This is the lower body of a robotic pool cleaner, 20,000 a year, which collects dirt in sunlit, chlorinated water. In mm from the floor under the robot's centre, X toward the handle, it carries an 8 axle at x 154, z 83, with a spacer outside each front ear, from y ±135, that two dogs 2.6 wide keep from turning; a rear axle at x −154 in a swivel on a 4 upright pin at (−162.5, 140), with a 20 roller at y −142 that travels 20 away from the handle; four 28 × 8 rollers on 4 × 20 pins at (±167, ±54, 16.5); handle arms 16.6 thick at y ±83, z 49; inlets 122 × 27 at (105, 32) and (−105, −32); ballast 25 × 64 × 10 at x ±158, z 30; and a brush 220 × 10 across x 0, its back at z 23. The hood meets it at z 83 on a 401 × 300 oval, the filter's seal at z 67 on a 262 × 234 loop, and latch plates lift it at z 75, y ±141.5; handle or latches take 200 N.

So many seats on one sunlit body call for an injection moulding in ASA, with 2.5 mm walls. The belly lies 10 mm over the floor and rises to 23 mm in the middle to take the brush.

A wall 1.7 mm thick at its top follows the filter's loop up to z 67 and makes the dirt chamber. Eight small ramps outside it centre the filter. Four 4 mm holes drain the bays beyond it. Two of them, at (135, ±95), serve the front corners, which the handle's webs and gussets close off: without a hole of its own, each corner would keep water 13 mm deep when the robot stands level.

Each handle arm pulls with 100 N at the top of a tall boss, so a web ties that boss to the chamber wall and a gusset backs it. The latch plates bear under a ledge at z 75, so lifting presses on the ledge and doesn't pull the screws out.

The rear ears hold the swivel's socket and the roller's track. The track's mouth is an arc about the upright pin, so that the roller's flange can follow it. Slides in the mould form these side openings.

The model, in FreeCAD:

```python
"""Tray."""

import FreeCAD as App
import Part
from FreeCAD import Vector
from math import acos, cos, pi, radians, sin, tan

WALL, DRAFT = 2.5, 0.7
PILOT = 2.7
ENDS, SIDES = (0, 180), (1, -1)  # what both ends share is repeated half a turn about Z apart
AXLE_X = 154
AXLE_Z = 83
AXLE_D = 8
EAR_D = 15
EAR_Y = 135
DOG = 2.6
SWING, KINGPIN_D, KINGPIN_BACK, KINGPIN_Y = 4, 4, 8.5, 140
SWIVEL, SWIVEL_AT, SOCKET_Y = (21.4, 15.2, 8), -2.4, 146
TRACK_R = 10
TRACK_Y = 142
KINGPIN, TRACK_ARM = (-AXLE_X - KINGPIN_BACK, KINGPIN_Y), KINGPIN_Y + TRACK_Y
TRACK_TRAVEL = TRACK_ARM * sin(radians(SWING))
CROWN_BASE, CROWN_TOP, CROWN_LONG, CROWN_WIDE = 50, 191, 213, 154
NOSE_LEAN, SIDE_LEAN = 0.27, 0.026
LONG_FULLNESS, WIDE_FULLNESS = (3.7, 3.1), (4.4, 2.9)  # (how late the flank turns in, how flat the top is)
PLAN_FULLNESS = (2.9, 4.3)
SLOT_XS = (-43, 0, 43)
SPLIT_Z, HOOD_INSET, LIP = AXLE_Z, 3, 3
REBATE = 0.95
BELLY_Z, BILGE_Z, BILGE_LONG, BILGE_WIDE = 10, 46, 56, 7
CHANNEL_X, CHANNEL_Z = 78, 23
RECESS_X, RECESS_Y, RECESS_BLEND, LEDGE_Z = 56, 137, 10, 75
CATCH_SCREWS = [(x, 141.5) for x in SLOT_XS]
FENCE_X, FENCE_Y, FENCE_R, FENCE_Z, FENCE_WALL, GUIDE_RAMP = 132, 118, 35, 67, 2.2, 70
INLET_X = 105
INLET_Y = 32
INLET_WIDE = 25
INLET_LONG = 120
INLET_EAR = 67
SEAT_Z = 26
INLET_SPIGOT, SPIGOT_R, SPIGOT_PLAY = (INLET_WIDE + 2.4, INLET_LONG + 2.4), 4.2, 0.3
ROLLER_X, ROLLER_Y, ROLLER_Z, ROLLER_D, ROLLER_WIDTH = 167, 54, 16.5, 28, 8
ROLLER_PIN_D, ROLLER_SCREW, ROLLER_SEAT_D = 4, 12.3, 7.8
BALLAST_X = 158
BALLAST_SCREW = 20
BALLAST_Z = 30
DRAIN_X = 138
CORNER_DRAIN_X, CORNER_DRAIN_Y = 135, 95
BRUSH_SCREW = 90
GRIP_Z = 49
ARM_D = 16.6
ARM_Y = 83
ARM_SCREW_X = 165


def both_ends(points):
    return [(s * x, s * y) for s in SIDES for x, y in points]


def post(at, d, z0, z1, draft=DRAFT):
    """A boss or core pin along Z: d across at z1, wider by its draft at z0."""
    length = abs(z1 - z0)
    base, way = Vector(at[0], at[1], z0), Vector(0, 0, 1 if z1 > z0 else -1)
    if draft:
        return Part.makeCone(d / 2 + length * tan(radians(draft)), d / 2, length, base, way)
    return Part.makeCylinder(d / 2, length, base, way)


def rod(d, start, end):
    way = Vector(*end) - Vector(*start)
    return Part.makeCylinder(d / 2, way.Length, Vector(*start), way)


def outline(x, y, z, long, wide, corner):
    """A level rectangle about (x, y, z), its corners rounded if corner is not 0."""
    a, b = long / 2 - corner, wide / 2 - corner
    centres = [Vector(x + i * a, y + j * b, z) for i, j in ((1, 1), (-1, 1), (-1, -1), (1, -1))]
    if not corner:
        return Part.makePolygon(centres + centres[:1])
    arcs = [Part.makeCircle(corner, c, Vector(0, 0, 1), 90 * k, 90 * k + 90) for k, c in enumerate(centres)]
    edges = []
    for k in range(4):
        edges += [Part.makeLine(arcs[k - 1].Vertexes[-1].Point, arcs[k].Vertexes[0].Point), arcs[k]]
    return Part.Wire(edges)


def block(at, size, z0, z1, corner=0.0, draft=DRAFT):
    """A drafted block along Z: size at z1, wider at z0."""
    grow = abs(z1 - z0) * tan(radians(draft))
    return Part.makeLoft([outline(at[0], at[1], z, size[0] + 2 * g, size[1] + 2 * g, corner + g if corner else 0)
                          for z, g in ((z0, grow), (z1, 0))], True, True)


def across(profile, half):
    """A side profile of (x, z) corners, drawn out to both sides."""
    points = [Vector(x, -half, z) for x, z in profile]
    return Part.Face(Part.makePolygon(points + points[:1])).extrude(Vector(0, 2 * half, 0))


def at_both_ends(shape):
    return [shape.rotated(Vector(0, 0, 0), Vector(0, 0, 1), end) for end in ENDS]


def sideways(x, size, corner, y0, y1, draft=DRAFT):
    """A block along Y at the axles' height: size at y0, smaller by its draft at y1."""
    less = abs(y1 - y0) * tan(radians(draft))
    upright = Part.makeLoft([outline(x, -AXLE_Z, y, size[0] - 2 * g, size[1] - 2 * g, corner - g)
                             for y, g in ((y0, 0), (y1, less))], True, True)
    return upright.rotated(Vector(0, 0, 0), Vector(1, 0, 0), -90)


def plan(z, a, b, nx, ny):
    points = []
    for k in range(48):
        c, s, reach = cos(k * pi / 24), sin(k * pi / 24), 1
        for _ in range(12):
            reach /= (abs(reach * c) ** nx + abs(reach * s) ** ny) ** (2 / (nx + ny))
        points.append(Vector(a * reach * c, b * reach * s, z))
    curve = Part.BSplineCurve()
    curve.interpolate(Points=points, PeriodicFlag=True, Parameters=[float(k) for k in range(49)])
    return Part.Wire([curve.toShape()])


def crown_row(z, inset):
    rise = (z - CROWN_BASE) / (CROWN_TOP - inset - CROWN_BASE)
    a = (CROWN_LONG - inset - NOSE_LEAN * (z - CROWN_BASE)) * (1 - rise ** LONG_FULLNESS[0]) ** (1 / LONG_FULLNESS[1])
    b = (CROWN_WIDE - inset - SIDE_LEAN * (z - CROWN_BASE)) * (1 - rise ** WIDE_FULLNESS[0]) ** (1 / WIDE_FULLNESS[1])
    return (z, a, b, *(n + (2 - n) * rise ** 3 for n in PLAN_FULLNESS))


def rim(z, inset):
    """The outline on which hood and tray meet."""
    _, a, b, nx, ny = crown_row(SPLIT_Z, HOOD_INSET)
    return plan(z, a - inset, b - inset, nx, ny)


def bowl(inset, top=SPLIT_Z):
    """The tray's body: leaning walls that turn into the belly."""
    _, a, b, nx, ny = crown_row(SPLIT_Z, HOOD_INSET)
    walls = [(top + (BILGE_Z - top) * k / 4, 0) for k in range(4)]
    bilge = [(BILGE_Z - (BILGE_Z - BELLY_Z - inset) * sin(radians(t)) / sin(radians(84)), 1 - cos(radians(t))) for t in (0, 13, 26, 38, 50, 60, 69, 77, 84)]
    lean = lambda z: inset + SIDE_LEAN * (SPLIT_Z - z)
    rows = [plan(z, a - lean(z) - (BILGE_LONG - inset) * k, b - lean(z) - (BILGE_WIDE - inset) * k, nx, ny) for z, k in walls + bilge]
    return Part.makeLoft(rows, True, False, False, 8)


EAR_ROOMS = [  # the rooms in the tray's rear ears: middle, size, corner, mouth
    (-AXLE_X + SWIVEL_AT, (SWIVEL[0] + 2, SWIVEL[1] + 0.4), 5, SOCKET_Y),
    (-AXLE_X - TRACK_TRAVEL / 2, (TRACK_TRAVEL + 2 * TRACK_R + 0.2, 2 * TRACK_R + 0.3), TRACK_R, -TRACK_Y),
]
ROLLERS = both_ends([(ROLLER_X, ROLLER_Y), (ROLLER_X, -ROLLER_Y)])
PAD_Z = ROLLER_Z - ROLLER_PIN_D / 2


def side_recess(t):
    """The recess in one side: a filleted section, within flanks that blend out into the wall."""
    points = [Vector(-100, y, z) for y, z in (
        (RECESS_Y - t, LEDGE_Z + t), (RECESS_Y - t - 1, CHANNEL_Z + t), (100, CHANNEL_Z + t), (100, 5), (190, 5), (190, LEDGE_Z + t))]
    section = Part.Face(Part.makePolygon(points + points[:1])).extrude(Vector(200, 0, 0))
    corner = Vector(0, RECESS_Y - t - 1, CHANNEL_Z + t)
    section = section.makeFillet(7 - t, [e for e in section.Edges if e.CenterOfMass.distanceToPoint(corner) < 0.01])

    r = RECESS_BLEND - t + 0.5
    turn = acos(0.5 / r)  # the blend stops 0.5 short of a quarter turn's width
    flanks = []
    for z, x in ((0, RECESS_X + t + 1.4), (LEDGE_Z + 5, RECESS_X + t)):
        right, left = [[Vector(s * (x + r - r * cos(a)), RECESS_Y + 2.5 + r * sin(a), z) for a in (0, turn / 2, turn)] for s in SIDES]
        near = Part.makePolygon([left[0], Vector(-x, 95, z), Vector(x, 95, z), right[0]])
        far = Part.makePolygon([right[2], Vector(right[2].x, 195, z), Vector(left[2].x, 195, z), left[2]])
        flanks.append(Part.Wire([*near.Edges, Part.Arc(*right).toShape(), *far.Edges, Part.Arc(left[2], left[1], left[0]).toShape()]))
    return section.common(Part.makeLoft(flanks, True, True))


def tray_body(t):
    """The tray's body, t under its skin, with the brush channel, the side recesses and the roller wells pressed in."""
    channel = across([(-CHANNEL_X - 10 - t, 0), (CHANNEL_X + 10 + t, 0), (CHANNEL_X + t, CHANNEL_Z + t), (-CHANNEL_X - t, CHANNEL_Z + t)], 200)
    channel = channel.fuse(at_both_ends(side_recess(t))).removeSplitter()
    wells = [block(at, (ROLLER_D + 3 + 1.6 * t, ROLLER_WIDTH + 0.8 + 1.6 * t), 0, ROLLER_Z + ROLLER_D / 2 + 1.5 + 0.8 * t) for at in ROLLERS]
    return bowl(t, SPLIT_Z + 6 * t).cut([channel, *wells])


INLET_SCREWS = both_ends([(INLET_X, INLET_Y + s * INLET_EAR) for s in SIDES])
BALLAST_SCREWS = both_ends([(BALLAST_X, s * BALLAST_SCREW) for s in SIDES])
ARM_SCREWS = [(ARM_SCREW_X, s * ARM_Y) for s in SIDES]
ROLLER_SCREWS = [(x, y + s * ROLLER_SCREW) for x, y in ROLLERS for s in SIDES]
BRUSH_SCREWS = [(0, s * BRUSH_SCREW) for s in SIDES]
ARM_WEB_Z = GRIP_Z + 4.5


def arm_holes():
    return [rod(ARM_D + 2, (ARM_SCREW_X + 6, s * (ARM_Y - 0.8), GRIP_Z), (220, s * (ARM_Y - 0.8), GRIP_Z)) for s in SIDES]


def axle_holes(side):
    """In front a round hole, with a notch across the ear's end for the spacer's dogs; behind it the swivel's socket or the roller's track, with a way for the axle through its floor.
    About 4 % of the pump's flow comes in through the track."""
    x, size, corner, y = EAR_ROOMS[side < 0]
    front = rod(AXLE_D + 0.15, (AXLE_X, side * 105, AXLE_Z), (AXLE_X, side * 180, AXLE_Z)).fuse(
        block((AXLE_X, side * (EAR_Y + 22.7)), (DOG + 0.2, 50), AXLE_Z - 9, AXLE_Z + 9, draft=0))
    travel = 1 if side > 0 else TRACK_TRAVEL - 2.4
    rear = sideways(x, size, corner, y, side * 95, 0.55).cut(bowl(-0.3, SPLIT_Z + 15))
    rear = rear.fuse([
        sideways(-AXLE_X - travel / 2, (travel + AXLE_D + 1.4, AXLE_D + 1.4), AXLE_D / 2 + 0.6, y, side * 105, 0.55),
        sideways(x, size, corner, y, side * 180, 0),
    ])
    return [front, rear]


def rear_ears():
    """The track's mouth is an arc about the kingpin, on which the roller's flange runs."""
    reach = post(KINGPIN, 2 * TRACK_ARM - 0.3, 0, 2 * AXLE_Z, 0)
    return [sideways(x, (long + 2 * WALL, high + 2 * WALL), corner + WALL, y, 0.68 * y, 0).common(reach) for x, (long, high), corner, y in EAR_ROOMS]


# the wall of the debris chamber, and the screw bosses
fittings = block((0, 0), (2 * FENCE_X, 2 * FENCE_Y), BELLY_Z, FENCE_Z, FENCE_R, 0.5)
fittings = fittings.cut(block((0, 0), (2 * (FENCE_X - FENCE_WALL), 2 * (FENCE_Y - FENCE_WALL)), FENCE_Z, BELLY_Z - 1, FENCE_R - FENCE_WALL, 0.5))
guide = across([(-1, BELLY_Z), (1.4, BELLY_Z), (0.8, FENCE_Z - 4), (-0.1, FENCE_Z - 1), (-1, FENCE_Z - 1)], 2).common(
    block((0, 0), (9, 1), BELLY_Z, FENCE_Z, draft=0.5))
turned_guide = guide.rotated(Vector(0, 0, 0), Vector(0, 0, 1), 90)
for s in SIDES:  # eight ramps centre the filter's skirt, with 0.5 of play a side
    fittings = fittings.fuse([*at_both_ends(guide.translated(Vector(FENCE_X, s * GUIDE_RAMP, 0))),
                              *at_both_ends(turned_guide.translated(Vector(s * GUIDE_RAMP, FENCE_Y, 0)))])
for places, z0, z1 in ((INLET_SCREWS, BELLY_Z, SEAT_Z), (BALLAST_SCREWS, BELLY_Z, BALLAST_Z), (ARM_SCREWS, BELLY_Z, ARM_WEB_Z), (BRUSH_SCREWS, BELLY_Z, CHANNEL_Z + 13), (ROLLER_SCREWS, BELLY_Z, PAD_Z + 15.5)):
    fittings = fittings.fuse([post(at, 7, z0, z1, 0.5) for at in places])
fittings = fittings.fuse([block((x, y + s * 8.7), (7.5, 6), BELLY_Z, PAD_Z + 6) for x, y in ROLLERS for s in SIDES])
fittings = fittings.fuse([post(at, ROLLER_SEAT_D + 4, BELLY_Z, PAD_Z + WALL) for at in ROLLER_SCREWS])  # the wall behind the sunk seats
fittings = fittings.fuse([block((x + 20, y), (36, 1.4), BELLY_Z, GRIP_Z - ARM_D / 2 - 2) for x, y in ARM_SCREWS])  # gussets take the handle's pull
fittings = fittings.fuse([block(((x + FENCE_X) / 2 - 1.5, y), (x - FENCE_X - 1, 1.2), BELLY_Z, ARM_WEB_Z - 1) for x, y in ARM_SCREWS])
fittings = fittings.removeSplitter()

room = tray_body(WALL).cut(fittings)

# seats for the screws that keep the rollers' pins in their grooves
pads = [block((x, y + s * (ROLLER_SCREW - 0.9)), (7.4, 10), PAD_Z + 3.5, PAD_Z, 1.5) for x, y in ROLLERS for s in SIDES]

holes = [post(at, ROLLER_SEAT_D, BELLY_Z - 1, PAD_Z, 1.5) for at in ROLLER_SCREWS]  # where the belly lies lower, the seats are sunk into it, level with the pins
holes += [block(at, (ROLLER_PIN_D + 0.1, 20.3), 0, PAD_Z + ROLLER_PIN_D, draft=0.5) for at in ROLLERS]
holes += [block(at, [size + 2 * SPIGOT_PLAY for size in INLET_SPIGOT], BELLY_Z - 1, BELLY_Z + 4, SPIGOT_R + SPIGOT_PLAY, 0) for at in both_ends([(INLET_X, INLET_Y)])]
for places, z0, z1 in ((INLET_SCREWS, SEAT_Z + 1, BELLY_Z + WALL), (BALLAST_SCREWS, BALLAST_Z + 1, BALLAST_Z - 14), (ARM_SCREWS, ARM_WEB_Z + 1, ARM_WEB_Z - 13),
                       (ROLLER_SCREWS, PAD_Z - 3, PAD_Z + 13.6), (BRUSH_SCREWS, CHANNEL_Z - 1, CHANNEL_Z + 11), (both_ends(CATCH_SCREWS), LEDGE_Z - 1, LEDGE_Z + 11)):
    holes += [post(at, PILOT, z0, z1, 0.25) for at in places]
holes += [*arm_holes(), *axle_holes(1), *axle_holes(-1), post(KINGPIN, KINGPIN_D + 0.2, AXLE_Z - 12, AXLE_Z + 12, 0), *[post(at, 3.2, 0, ARM_WEB_Z - 15, 0.55) for at in ARM_SCREWS]]
holes += [post(at, 4, 0, BELLY_Z + 4, 0) for s in SIDES for at in ((s * DRAIN_X, 0), (CORNER_DRAIN_X, s * CORNER_DRAIN_Y))]  # they drain the bays outside the debris chamber; the handle's webs and gussets close off the two front corners, so each has its own

tray = tray_body(0)
tray = tray.cut(Part.Face(rim(SPLIT_Z - LIP - 0.2, REBATE)).extrude(Vector(0, 0, 10)))
tray = tray.fuse([*pads, *rear_ears(), *[rod(EAR_D, (AXLE_X, side * 112, AXLE_Z), (AXLE_X, side * EAR_Y, AXLE_Z)) for side in SIDES]])
tray = tray.cut(room)
tray = tray.fuse([post(at, 7, LEDGE_Z + 1, LEDGE_Z + 13, 0.5) for at in both_ends(CATCH_SCREWS)])
tray = tray.cut(holes)

result = tray.removeSplitter()
Part.show(result)
```
